Fork trucks drive across a power duct in a hall floor. The duct needs a lid that leaves a slot open for a moving collector arm. Sizes are across the track, from its centre line.

- The duct is open from x = −50 to 50. The slot, from −50 to −38, stays free.
- The only firm seat is at x = 6 to 46, 10 mm below the floor: a ledge with a 4 mm flat bar on it. The ledge has M10 threads at x = 34, under 12 mm holes in the bar, every 450 mm, the outer ones 50 mm from the ends.
- Nothing may stand above the floor.
- Wheel load 10 kN on a tread 100 mm wide, anywhere, including over a joint between two lids.
- People handle the lids when the duct is opened.
- Each lid has 2,800 mm of the duct's length, and the next lid follows at once. Yearly need: eight.

The slot and the duct's far wall leave 88 mm for the lid's width, and the seat's depth allows 10 mm of plate. The question is whether that holds, because 44 mm of it hangs free toward the slot.

At the end of a lid a 100 mm tread spreads over about 144 mm, and the stress is 6 x 10,000 x 44/(144 x 100) = 183 N/mm². A hard object under the wheel makes a point load, which spreads over only 88 mm away from the ends and gives 300 N/mm². S235 would yield there, so the lid is S355. A point load right on a corner would still bend it.

The same wheel levers on the screws: 10 x 44/28 = 16 kN if one M10 takes it all. Seven countersunk holes keep the heads flush. The plate is cut to outline and drilled, and all its outer edges are broken by 0.5 mm for the hands that lift it. To break those of the two faces alone would leave the four upright corner edges sharp.

A lid of the full 88 x 2,800 mm would have no play: it would touch the far wall and the next lids, and a coat of paint or a bowed wall would keep it out. So the lid stops 1 mm short of the wall and 1 mm short at each end, which makes it 87 x 2,798 mm and leaves 2 mm between two lids. The slot's edge and the holes keep their places.

The model, in CadQuery:

```python
"""Duct cover."""

import cadquery as cq

PANEL_L = 2800
DUCT_W = 100
DUCT_SLOT = 12
COVER_T = 10
COVER_W, COVER_SCREW_X, COVER_SCREWS = DUCT_W - DUCT_SLOT, 34, range(-1350, 1351, 450)
COVER_PLAY = 1  # a lid stops so far short of the duct's far wall, and of the ends of its length of track
CLEAR = {3: 3.4, 4: 4.5, 5: 5.5, 6: 6.6, 8: 9, 10: 11, 12: 13.5, 16: 17.5}
SINK = {4: 9, 10: 22.4}
EDGE_BREAK = 0.5  # on the cut edges of plates that a hand meets


def cover_holes(start, end, screws):
    return [(COVER_SCREW_X - DUCT_SLOT / 2, y) for y in screws if start < y < end]


def duct_cover(start, end, screws):
    """x = 0 is midway between the slot and the far wall, at x = 6 from the track's centre line; y = 0 is the middle of its length of track, and z = 0 is the floor."""
    return (
        cq.Workplane("XY")
        .box(COVER_W - COVER_PLAY, end - start, COVER_T)
        .translate((-COVER_PLAY / 2, (start + end) / 2, -COVER_T / 2))
        .edges()
        .chamfer(EDGE_BREAK)
        .pushPoints(cover_holes(start, end, screws))
        .cskHole(CLEAR[10], SINK[10], 90)
    )


result = duct_cover(COVER_PLAY - PANEL_L / 2, PANEL_L / 2 - COVER_PLAY, COVER_SCREWS)
```
